Where a level and an upright graphite heater rod meet in a furnace chamber, a block must join them mechanically and pass 640 A from one to the other at up to 2,000 °C, in vacuum or inert gas. Both rods run 135 mm from the chamber's axis, one beside it and one above or below, and the level one's centre line is 32 mm behind the other's; each rod is 20 mm in diameter, has its shoulder 120 mm from the axis, and goes on as a 16 mm spigot 32 mm long, threaded M16 over its outer 16 mm for a nut 10 mm high and 24 mm across flats. Conductive wall liners stand 165 mm from the axis and the hot heater grows toward them by up to 4 mm; six, for the lower left and upper right corners, go into a furnace, 120 a year.

The joint has to clamp two crossing rods, carry their current and keep live nuts away from the liners. It is sawn from graphite, like the rods, then stepped and drilled.

The block is 30 x 30 x 62 mm, with one 16.5 mm hole in each half, at right angles and 32 mm apart, so the spigots pass each other. Each half is 31 mm long, enough for a nut that measures 27.7 mm over its corners.

Under each nut the block is cut back by 8 mm. That leaves 22 mm between shoulder and nut, so the nut pulls tight before the thread ends. The nut then ends 152 mm from the axis, 13 mm from the liner cold and 9 mm hot. On an uncut face it would have 5 mm cold and 1 mm hot.

Where the steps meet, 22 x 22 mm remains: 640 / 484 = 1.3 A/mm², against 2.0 in the rods.

CAD program (build123d, mm):

```python
"""Corner block, drawn as it lies in the lower left corner, about its own centre; y points to the rear, and the chamber's axis is at x = z = 135."""

from build123d import *

ROD_OFFSET = 16
BLOCK = 30
BLOCK_LENGTH = 62
ROD_HOLE = 16.5
NUT_SINK = 8
X = Vector(1, 0, 0)
Z = Vector(0, 0, 1)
CUT = Mode.SUBTRACT
STANDING = (Align.CENTER, Align.CENTER, Align.MIN)


def block(x, y, z, mode=Mode.ADD):
    """A box; each size is (from, to), or a width about 0."""
    spans = [sorted(s) if isinstance(s, tuple) else (-s / 2, s / 2) for s in (x, y, z)]
    with Locations(tuple((a + b) / 2 for a, b in spans)):
        Box(*(b - a for a, b in spans), mode=mode)


def rod(d, start, along, length, mode=Mode.ADD):
    with Locations(Plane(origin=start, z_dir=along)):
        Cylinder(d / 2, length, align=STANDING, mode=mode)


with BuildPart() as part:
    block(BLOCK, BLOCK_LENGTH, BLOCK)
    block(BLOCK, (-BLOCK_LENGTH, 0), (-BLOCK, NUT_SINK - BLOCK / 2), CUT)
    block((-BLOCK, NUT_SINK - BLOCK / 2), (0, BLOCK_LENGTH), BLOCK, CUT)
    rod(ROD_HOLE, (0, -ROD_OFFSET, -BLOCK / 2), Z, BLOCK, CUT)
    rod(ROD_HOLE, (-BLOCK / 2, ROD_OFFSET, 0), X, BLOCK, CUT)

result = part.part
```
